A light ring spins on an axle, and at each end the axle lies in a trough of the ring's lower half. You design the upper half of that grip. Two per toy, 200,000 a year. Measure x along the axle from the toy's centre and z up from the axle's centre line, where the halves meet.

- Axle: 5 mm metal sleeve up to x = 65.7, then a 3.2 mm square to x = 70. The square has a round bead of 4.64 diameter from 67.0 to 68.6.
- A spring contact, 5.5 across, sits on the sleeve from 62.5 to 65.5. Its tag reaches y = 4.4, and a thin lead runs on to the ring.
- The lower half is 15 wide from x = 54, with 1.1 mm holes at x = 60.5, y = ±5.
- The ring's wall starts at 70.5. Webs leave a lane 15.5 wide.

It sees 10 N knocks on the ring from any side and 70 N·mm round the axle. It must open for repair.

The cap has to squeeze the sleeve, key the square and stop the axle from pulling out. I mould it in polypropylene, which takes knocks, as a half barrel 15 mm wide and 4.7 mm high with a 0.75 mm wall.

Its edge stays 0.3 mm above the seam. The two 1.4 mm screws therefore pull it onto the sleeve and not onto the lower half. A saddle rib between the screw bosses, at x = 60.5, and the end wall at x = 54 do the gripping. The heads sink into counterbores, with 1.8 mm of plastic under them.

Two ribs with 3.22 mm notches fit the square and carry the 70 N·mm. They stand on either side of the bead with 0.3 mm of play, so a squeezed or dropped ring cannot spread off the axle. Two short walls tie these ribs together. The rest is hollow, which leaves room for contact and lead.

Six short slots and one cross slot go through the top; the tool forms them in its straight pull.

The part in CadQuery (millimetres):

```python
"""Clamp cap."""

import cadquery as cq

draft = 0.6
ring_in_r = 70.5
ring_h = 10
ring_wall = 0.75
clamp_x = 54
clamp_w = 15
clamp_gap = 0.3
clamp_screw = (60.5, 5)
clamp_slot_xs, clamp_slot_y, clamp_cross_x = (63.6, 66.1, 68.6), 5.3, 57.3
screw_seat_z = 2.1
core_end = 70
core_key = 3.2
sleeve_d = 5
sleeve_x = 13.7
sleeve_len = 52
sleeve_end = sleeve_x + sleeve_len
clear_d = 1.6


def oblong(x0, x1, y0, y1, plane="XY"):
    return cq.Workplane(plane).moveTo(x0, y0).rect(x1 - x0, y1 - y0, centered=False)


def barrel(inset, end):
    """Half of a clamp's barrel along +x, or with an inset its hollow."""
    half = oblong(clamp_x + inset, end, -clamp_w, clamp_w).extrude(ring_h, taper=draft)
    return (
        cq.Workplane("YZ", origin=(clamp_x - 1, 0, 0))
        .slot2D(clamp_w - 2 * inset, ring_h - 2 * inset)
        .extrude(end - clamp_x + 2)
        .intersect(half)
    )


def clamp_ribs(boss_d):
    """Inside a barrel: the screw bosses with their saddle, and the two notched ribs that key the core, tied by a wall on each side of its bead."""
    (x, y), stop = clamp_screw, sleeve_end + 0.1
    floor = cq.Plane(origin=(0, 0, ring_h / 2), xDir=(1, 0, 0), normal=(0, 0, -1))
    ribs = (
        cq.Workplane(floor)
        .pushPoints([(x, y), (x, -y)])
        .circle((boss_d + 0.1) / 2)
        .extrude(ring_h / 2, taper=draft)
    )
    for x0, x1, y0, y1 in (
        (x - 0.5, x + 0.5, -y, y),
        (stop, stop + 0.9, -3.2, 3.2),
        (core_end - 1.1, ring_in_r + 0.5, -3.2, 3.2),
        (stop, core_end, -3.2, ring_wall - 3.2),
        (stop, core_end, 3.2 - ring_wall, 3.2),
    ):
        ribs = ribs.union(oblong(x0, x1, y0, y1, floor).extrude(ring_h / 2, taper=draft))
    return ribs.intersect(barrel(ring_wall / 2, ring_in_r + 0.4))


def axle_room():
    key = cq.Workplane("XY", origin=(core_end - 3, 0, 0)).box(6.2, core_key + 0.02, core_key + 0.02)
    return (
        cq.Workplane("YZ", origin=(clamp_x - 1, 0, 0))
        .circle(sleeve_d / 2)
        .extrude(sleeve_end - clamp_x + 1)
        .union(key)
    )


def clamp_slots():
    return (
        cq.Workplane("XY")
        .pushPoints([(x, s * clamp_slot_y) for x in clamp_slot_xs for s in (-1, 1)])
        .slot2D(2.4, 1.2, 90)
        .extrude(ring_h)
    )


def make_clamp_cap():
    """In the ring's frame, on the +x end of the axle."""
    x, y = clamp_screw
    ring_room = (
        cq.Workplane("XY", origin=(0, 0, clamp_gap))
        .circle(ring_in_r - 0.15)
        .extrude(ring_h, taper=draft)
    )
    cross = cq.Workplane("XY", origin=(clamp_cross_x, 0, ring_h / 2)).box(1.1, 4.6, 3)
    return (
        barrel(0, ring_in_r)
        .cut(barrel(ring_wall, ring_in_r - 1.2))
        .union(clamp_ribs(4.2))
        .intersect(ring_room)
        .cut(axle_room())
        .cut(clamp_slots())
        .cut(cross)
        .copyWorkplane(cq.Workplane("XY", origin=(0, 0, ring_h / 2)))
        .pushPoints([(x, y), (x, -y)])
        .cboreHole(clear_d, 2.9, ring_h / 2 - screw_seat_z)
    )


result = make_clamp_cap()
```
